- Guards the belt drive at the end of a linear axis from fingers and chips.
- It fits on a plate 105 wide, 163 high and 12 thick. Datum: the plate's front face, and the middle of its lower edge.
- M3 threads in both side edges of the plate, 5 mm behind the front face, 22 and 143 high.
- Inside: two pulleys with 36 mm flanges, at 43.5 and 131 high. The longest shaft reaches 22 mm forward.
- The cover may stand 35 mm forward and 10 mm beyond each side, but not above or below the plate.
- It comes off for belt changes, with the motor left in place.
- No load but knocks. Yearly need: 300.

This is a five-sided box that sees only knocks, so it is one laser-cut sheet of 1.5 mm DC01 with four folded flanges, powder coated. A deep-drawn shell would need a tool that 300 a year can't pay for.

The front stands 29 mm ahead of the plate, which leaves 5.5 mm between its inside and the longest shaft. The side flanges are 40 mm deep, so they lap 11 mm of the plate's edges and carry the screws. Top and bottom flanges stop 0.2 mm short of the plate's face. Nothing may stand above or below, and flanges level with the plate's edges would do so by their powder, about 0.08 mm each. So the cover is 162 mm high to the plate's 163, 0.5 mm less at each end, which keeps it about 0.4 mm inside each edge.

The screw holes are slots, 3.4 wide and 6.4 long. They take up the error of the folds, so the cover can be pushed home before it is tightened. They give nothing in width, though: with the side flanges 105 mm apart inside, which is the plate's own width, a coat of about 0.08 mm on each would leave 104.84 mm, and the cover would scrape or jam on the plate. So they are 105.6 mm apart, which leaves about 0.2 mm a side over the powder for the screws to draw in. The corners have small reliefs and 0.2 mm gaps and need no welding.

The model, in CadQuery:

```python
"""Belt cover.

x runs back from the cover's front, and the plate's front face is at x = 29. z = 0 is 99 above the plate's lower edge.
"""

import cadquery as cq

WIDTH = 105
PLATE_X = 29
BOX_PLAY, BOX_INSET = 0.3, 0.5  # room for the powder: beside the plate, and inside its upper and lower edges
SIDE = WIDTH / 2 + BOX_PLAY  # the inside of a side flange
SIDES = (-1, 1)
CLEAR = {3: 3.4, 4: 4.5, 5: 5.5}
BOX_TOP = 64
BOX_BOTTOM = -99
BOX_T, BOX_R, BOX_SIDE_DEPTH, BOX_GAP, BOX_RELIEF = 1.5, 1, 40, 0.2, 0.5
BOX_SCREW_X, BOX_SCREW_Z, BOX_SLOT = 34, (44, -77), 3

y, top, bottom = SIDE - BOX_R, BOX_TOP - BOX_INSET - BOX_T - BOX_R, BOX_BOTTOM + BOX_INSET + BOX_T + BOX_R  # where the bends begin
x, lap, e = BOX_T + BOX_R, BOX_R - BOX_GAP, BOX_RELIEF


def channel(plane, low, high, start, end):
    """The front with a bend at either side, between two offsets of a plane; low and high are the insides of the flanges."""
    return (
        cq.Workplane(plane)
        .workplane(offset=start)
        .moveTo(x + e, low - BOX_T)
        .lineTo(x, low - BOX_T)
        .tangentArcPoint((0, low + BOX_R), relative=False)
        .lineTo(0, high - BOX_R)
        .tangentArcPoint((x, high + BOX_T), relative=False)
        .lineTo(x + e, high + BOX_T)
        .lineTo(x + e, high)
        .lineTo(x, high)
        .tangentArcPoint((BOX_T, high - BOX_R), relative=False)
        .lineTo(BOX_T, low + BOX_R)
        .tangentArcPoint((x, low), relative=False)
        .lineTo(x + e, low)
        .close()
        .extrude(end - start)
    )


part = channel("XY", -SIDE, SIDE, bottom + e, top - e).union(
    channel("XZ", bottom - BOX_R, top + BOX_R, e - y, y - e)
)

# the flanges, behind the corner reliefs
side_flange = cq.Workplane("XY").box(
    BOX_SIDE_DEPTH - x - e, BOX_T, top - bottom + 2 * lap, centered=(False, True, True)
)
for s in SIDES:
    part = part.union(side_flange.translate((x + e, s * (SIDE + BOX_T / 2), (top + bottom) / 2)))

end_flange = cq.Workplane("XY").box(
    PLATE_X - BOX_GAP - x - e, 2 * (y + lap), BOX_T, centered=(False, True, True)
)
for s, z in ((-1, bottom), (1, top)):
    part = part.union(end_flange.translate((x + e, 0, z + s * (BOX_R + BOX_T / 2))))

slots = (
    cq.Workplane("XZ")
    .pushPoints([(BOX_SCREW_X, z) for z in BOX_SCREW_Z])
    .slot2D(BOX_SLOT + CLEAR[3], CLEAR[3])
    .extrude(SIDE + BOX_T, both=True)
)

result = part.cut(slots)
```
